Design the closure for the ends of a sealed, sand-filled fuse barrel, used outdoors at 38 kV. The same part fits the lower end, with a blown-fuse indicator, and the upper, topped up with sand after closing.

Positions count from the end face of the copper ferrule.

- Ferrule: 48 mm opening, end face flat out to 57.8 mm diameter, body 76.2 mm.
- An end plate lies 1.2 mm inside the datum.
- Indicator housing: 14.84 mm diameter, ending 2 mm outside the datum, sealed in.
- Indicator button: 9.6 mm diameter, nose 4 mm outside the datum and flush with the closure when set. Its 12.5 mm collar, 3.1 mm inside the datum, must stop after 5.1 mm of travel under a 4.5 N spring.
- Upper end: 9.84 mm plug with a 13 mm head outside.
- No load current. A 13 kA fault must vent nothing.
- Quantity: 2,000 a year.

Copper takes solder well and expands like the copper ferrule. The cap is turned from a disc cut out of plate, because the stepped hole and the spigot must be concentric.

The disc is 74 mm across and 4 mm thick, which brings its face flush with the set button. Its rim is rounded to 1.5 mm, since it is live at 38 kV. A 47.4 mm spigot centres it in the 48 mm opening. At 1 mm high it stops 0.2 mm short of the end plate, so the cap lies flat.

One stepped hole serves both ends. The 15 mm counterbore takes the indicator housing with 0.08 mm a side for solder. It leaves a 2 mm lip with a 10 mm hole: the button passes, and its collar catches by 1.25 mm a side after 5.1 mm. At the upper end the hole lets air out, admits the last sand and takes the plug.

The model, in CadQuery:

```python
"""End cap. Z runs from its outer face into the barrel; the ferrule's end face lies at Z = LID_T."""

import cadquery as cq

LID_D = 74
LID_T = 4
LID_EDGE = 1.5
LID_HOLE = 10
FERRULE_HOLE = 48
SPIGOT_D = FERRULE_HOLE - 0.6
SPIGOT_H = 1
CUP_Z = 2
CUP_SEAT = 15

result = (
    cq.Workplane("XY")
    .circle(LID_D / 2)
    .extrude(LID_T)
    .edges("%CIRCLE")
    .fillet(LID_EDGE)
    .faces(">Z")
    .workplane()
    .circle(SPIGOT_D / 2)
    .extrude(SPIGOT_H)
    .faces(">Z")
    .workplane()
    .cboreHole(LID_HOLE, CUP_SEAT, LID_T + SPIGOT_H - CUP_Z)
)
```
